We need the rod for a pneumatic cylinder of 50 mm bore and 40 mm stroke. It carries up to 1,963 N of push and 1,762 N of pull, at up to 500 mm/s.

Take the piston's front clamping face as zero. Behind it, the piston has a 10 H7 bore and is 14 mm long, in two halves that meet at 9.1 mm; both need centring. An M10 × 1 nut, 8.4 mm high, clamps it at 12 N m. The rear cap leaves 25 mm behind zero, less 1 mm when the buffer is flat.

Ahead of zero, the rod runs in a 16 mm PTFE-lined bush and a nitrile seal. With the rod retracted, the wiper's lip lies at up to 56.4 mm and the cap ends at 57 mm. The tool face is at 62 mm, with a female M8 thread 12 mm deep and flats for a 13 mm spanner.

Greased for life; 2,000 a year.

A seal and a lined bush need a smooth face that does not rust, so the rod is stainless 303, turned, threaded, milled and ground. It runs at 15.95 mm, with 0.05 mm of play in the bush.

The spigot is plain for 11.5 mm at 9.96 mm diameter, so it passes the joint and centres both halves. A relief follows, 2 mm long and 8.5 mm across. The thread then starts 0.5 mm inside the piston, and the nut can pull up fully. The relief is the weakest section: the pull puts 31 MPa on it (1,762 N ÷ 56.7 mm²), and the nut's 6 kN about 106 MPa. The spigot ends at 23.4 mm, 0.6 mm clear of the cap with the buffer flat.

At the front, the ground face runs to 56.7 mm, just past the wiper. A 30° lead-in then drops to 15 mm, so the seal slides on without being cut. The 14 mm neck with its flats starts at 57.5 mm, beyond the wiper's lip.

The part in CadQuery (millimetres):

```python
"""Piston rod 16."""

from math import radians, tan
import cadquery as cq

RUNNING_PLAY = 0.05  # a rod in its bush
PILOT_PLAY = 0.04  # the spigot in the piston
EDGE = 0.3  # chamfer on ends and mouths
LEAD_ANGLE = 30  # of the lead-ins in the barrel and on the rod, which seals slide over
FLANGE = 4.5  # between the barrel's step and the retaining ring
RING_PLAY = 0.2  # end play of a cap, so that its ring always springs home
LEDGE_THICKNESS = 1  # below the mouth; it backs two thirds of the rod seal
SEAL_WIDTH = 3.6  # groove of the rod seal
BUSH_LENGTH, BUSH_STOP = 8, 0.8  # a wrapped bush, and the shoulder that it is pressed to
DISC_LENGTH, MAGNET_ROOM, HEAD_LENGTH = 6.5, 4.2, 6.5
PISTON_LENGTH = DISC_LENGTH + MAGNET_ROOM + HEAD_LENGTH
BUFFER_RECESS, BUFFER_PROUD = 1.6, 1
SPIGOT_PLAIN = 11.5
SPIGOT_RELIEF = 2
SPIGOT_PROUD = 1
RELIEF_DEPTH, THREAD_CHAMFER = 0.75, 0.7
ROD_END_CHAMFER = 0.5
ROD_LEAD = 0.5  # radial lead-in for the rod seal, below the neck
POINT_ANGLE = 118  # of a twist drill


class Series:
    """The sizes that follow from a cylinder's own."""

    def __init__(self):
        self.seat_depth = self.ring_margin + self.ring_thickness + RING_PLAY + FLANGE
        self.boss_top = self.seat_depth + self.boss_proud
        self.bush_depth = BUSH_LENGTH - self.bush_proud
        self.seal_floor = self.mouth_depth + LEDGE_THICKNESS + SEAL_WIDTH
        self.front_cap_length = self.seal_floor + BUSH_STOP + self.bush_depth
        self.rod_lead = max(self.rod - 2 * ROD_LEAD, self.neck)
        self.spigot_length = PISTON_LENGTH - 2 * BUFFER_RECESS + self.nut_height + SPIGOT_PROUD
        # Heights above the rear face, with the rod retracted
        self.front_seat_z = self.length - self.seat_depth
        self.front_nose = self.front_cap_length - self.boss_top
        self.piston_z = self.front_seat_z - self.front_nose - self.stroke - BUFFER_PROUD - PISTON_LENGTH
        self.shoulder_z = self.piston_z + PISTON_LENGTH - BUFFER_RECESS
        self.rod_end_z = self.length + self.rod_proud
        self.rod_length = self.rod_end_z - self.shoulder_z


class Plain(Series):
    """Bore 50, stroke 40, female rod end."""

    stroke, length = 40, 84
    ring_thickness = 2  # DIN 472, 52 x 2
    ring_margin = 2.3  # the margin is under the standard's, and bears four times the proof load
    boss_proud = 1.5
    mouth_depth = 2  # the wiper lies in this recess, and stays below the rod's lead-in when air presses the rod home
    bush_proud = 1  # the rod bush stands out of the cap's nose, inside the buffer
    rod, rod_proud, neck, neck_length, flats = 16, 6.5, 14, 4.5, 13
    rod_thread, rod_core, rod_sink = 8, 6.8, 9  # M8
    rod_thread_depth, rod_drill_depth = 12, 16
    spigot, nut_height = 10, 8.4  # ISO 8673 M10 x 1


def lead_length(radial):
    return radial / tan(radians(LEAD_ANGLE))


def point_length(diameter):
    return diameter / 2 / tan(radians(POINT_ANGLE / 2))


def turned(points):
    """A solid of revolution about Z, from (radius, height) points."""
    return cq.Workplane("XZ").polyline(points).close().revolve(360, (0, 0), (0, 1))


def tapped_hole(z, thread, core, sink, thread_depth, drill_depth):
    """A blind hole on the axis, down from z, with its countersink and drill point."""
    return turned([
        (0, z),
        (sink / 2, z),
        (thread / 2, z - (sink - thread) / 2),
        (thread / 2, z - thread_depth),
        (core / 2, z - thread_depth),
        (core / 2, z - drill_depth),
        (0, z - drill_depth - point_length(core)),
    ])


c = Plain()

running, neck_z = c.rod - RUNNING_PLAY, c.rod_length - c.neck_length
lead = lead_length((running - c.rod_lead) / 2)
pilot = c.spigot - PILOT_PLAY
relief = c.spigot - 2 * RELIEF_DEPTH
relief_z = -SPIGOT_PLAIN - SPIGOT_RELIEF

part = turned([
    (0, -c.spigot_length),
    (c.spigot / 2 - THREAD_CHAMFER, -c.spigot_length),
    (c.spigot / 2, -c.spigot_length + THREAD_CHAMFER),
    (c.spigot / 2, relief_z),
    (relief / 2, relief_z),
    (relief / 2, -SPIGOT_PLAIN),
    (pilot / 2, -SPIGOT_PLAIN),
    (pilot / 2, 0),
    (running / 2 - EDGE, 0),
    (running / 2, EDGE),
    (running / 2, neck_z - lead),
    (c.rod_lead / 2, neck_z),
    (c.neck / 2, neck_z),
    (c.neck / 2, c.rod_length - ROD_END_CHAMFER),
    (c.neck / 2 - ROD_END_CHAMFER, c.rod_length),
    (0, c.rod_length),
])

beside_flats = (
    cq.Workplane("XY", origin=(0, 0, neck_z))
    .rarray(c.flats + c.neck, 1, 2, 1)
    .rect(c.neck, c.neck)
    .extrude(c.neck_length)
)

result = part.cut(beside_flats).cut(
    tapped_hole(c.rod_length, c.rod_thread, c.rod_core, c.rod_sink, c.rod_thread_depth, c.rod_drill_depth)
)
```
